- Spine of a pipette's handle: it guides the plunger, places its lower stop and keeps the volume followers from turning. Heights are from its lower end.
- A 3 mm rod slides right through, up to 84.6 mm.
- Nuts, M5 × 0.5: one at 0.3 to 2.8 mm, one from 78.6 mm up, which carries the tube and shifts it 0.5 mm either way.
- A stop ring, 5.1 mm bore, is sprung up to 15.7 mm.
- The rod's 1.5 mm cross pin travels between 16 and 31.2 mm. At the bottom it twists 45° and must stay latched against upward springs.
- Followers, 6.12 mm bore, slide between 20 and 76 mm. Each has two opposite keys, 1.48 mm wide, reaching to 2.3 mm from the axis.
- Also round the tube: the cross pin's collar, 6.1 mm bore and 5 mm long, which slides with the pin, and a cam above each follower, 6.16 mm bore, which turns.
- A fixed plate at 76.1 to 77.6 mm, with a 5.3 × 6.15 mm hole, stops rotation.
- Thumb force 35 N; 15 to 40 °C; 5,000 a year.

One tube places the stop, the latch and the keyways, so their errors don't add up across several parts. It is turned from 303 stainless, which cuts cleanly, then milled.

- The 3.2 mm bore leaves the rod 0.1 mm all round. The outside is 6 mm, with a 5 mm tail, and the step between them is the lower stop.
- Each side has a keyway 1.6 mm wide, its floor 2.2 mm from the axis. That clears the keys by 0.06 mm a side and leaves a 0.6 mm wall.
- Lower down, the keyway runs into a slot through the wall for the cross pin. The slot's end stops the full press. There it turns aside under a ledge, where a notch 0.25 mm higher holds the twisted pin.
- The slot's top is at 32.6 mm. With the tube shifted 0.5 mm down, the pin reaches 31.7 mm and still has 0.13 mm above it. A slot 0.2 mm shorter would stop it at 31.63 mm, 0.07 mm too low.
- Flats 5.2 mm across fit the plate.
- The weakest section is just under the step, where the slot turns aside: about 5.2 mm² remains, so 35 N gives 6.7 MPa.

The model, in CadQuery:

```python
"""Frame tube. Guides the rod inside, and the cams and followers outside. Z points up the tube, whose lower end is at Z = 111.5"""

import math
import cadquery as cq

PISTON_D = 2.5  # ground stainless steel
MM_PER_UL = 4 / (math.pi * PISTON_D**2)
STROKE = 50 * MM_PER_UL
BLOW_OUT = 3
TWIST = 45
CALIBRATE = 0.5
TRAVEL = STROKE + BLOW_OUT
CAM_FLOOR = 1.5
NOSE_H = 11.4
PLATE_T = 1.5
DATUM_Z = 187.6
STAGE = CAM_FLOOR + NOSE_H + PLATE_T
FOLLOWERS = [DATUM_Z - STAGE, DATUM_Z - 2 * STAGE - 9 * MM_PER_UL, DATUM_Z - 3 * STAGE - 9.9 * MM_PER_UL]
TUBE_D, TUBE_FLATS, TUBE_BORE, TAIL_D, TUBE_Z = 6, 5.2, 3.2, 5, (111.5, 196.1)
FLATS_Z, KEYWAY_FLOOR = DATUM_Z - 0.7, 2.2
TUBE_LEAD = 0.35
RELIEF_D = 4.3
RELIEF_L = 1.2
PIN_D = 1.5
PIN_RISE = 3.3
COLLAR_L = 5
COLLAR_Z = FOLLOWERS[2] - COLLAR_L
PIN_Z, STEP_Z = COLLAR_Z + PIN_RISE, COLLAR_Z - STROKE
SLOT_W, SLOT_FLOOR, SLOT_Z = 1.6, 0.4, (PIN_Z - TRAVEL + 0.05, PIN_Z + 2.6)  # clears the pin's highest place with the tube shifted down
LEDGE_Y = TUBE_D / 2 * math.sin(math.radians(TWIST) + math.asin(PIN_D / TUBE_D))
LATCH_D, LATCH_Z, LATCH_ANGLE = 1.6, SLOT_Z[0] + 0.25, TWIST - 1
KEY_T = 1.5
CAL_Z = DATUM_Z + KEY_T
CAL_FOOT_T = 1
SHOULDER = CAL_Z + CAL_FOOT_T - CALIBRATE

low, high = TUBE_Z
bore, tail, relief, r = TUBE_BORE / 2, TAIL_D / 2, RELIEF_D / 2, TUBE_D / 2
part = (
    cq.Workplane("XZ")
    .polyline([(bore, low), (tail - TUBE_LEAD, low), (tail, low + TUBE_LEAD), (tail, STEP_Z), (r, STEP_Z), (r, SHOULDER), (relief, SHOULDER),
               (relief, SHOULDER + RELIEF_L), (tail, SHOULDER + RELIEF_L), (tail, high - TUBE_LEAD), (tail - TUBE_LEAD, high), (bore, high)])
    .close()
    .revolve(360, (0, 0, 0), (0, 1, 0))
)

for side in (1, -1):  # a flat for the key plate, the followers' keyway, and the cross pin's slot, which turns aside under a ledge at its lower end
    flat = cq.Workplane("XY", origin=(side * (TUBE_FLATS / 2 + 1), 0, FLATS_Z)).box(2, TUBE_D, high - FLATS_Z, centered=(True, True, False))
    keyway = cq.Workplane("XY", origin=(side * (KEYWAY_FLOOR + 1), 0, PIN_Z)).box(2, SLOT_W, high, centered=(True, True, False))
    floor = cq.Plane(origin=(side * SLOT_FLOOR, 0, 0), xDir=(0, side, 0), normal=(side, 0, 0))
    slot = (
        cq.Workplane(floor)
        .pushPoints([(0, sum(SLOT_Z) / 2)])
        .slot2D(SLOT_Z[1] - SLOT_Z[0] + SLOT_W, SLOT_W, 90)
        .extrude(r)
    )
    turn = (
        cq.Workplane(floor)
        .pushPoints([((LEDGE_Y - SLOT_W / 2) / 2, SLOT_Z[0])])
        .slot2D(LEDGE_Y - SLOT_W / 2 + SLOT_W, SLOT_W)
        .extrude(r)
    )
    part = part.cut(flat).cut(keyway).cut(slot.union(turn))

# the notch in the ledge, which the springs lift the pin into
latch = (
    cq.Workplane("YZ", origin=(0, 0, LATCH_Z))
    .circle(LATCH_D / 2)
    .extrude(TUBE_D, both=True)
    .rotate((0, 0, 0), (0, 0, 1), LATCH_ANGLE)
)

result = part.cut(latch)
```
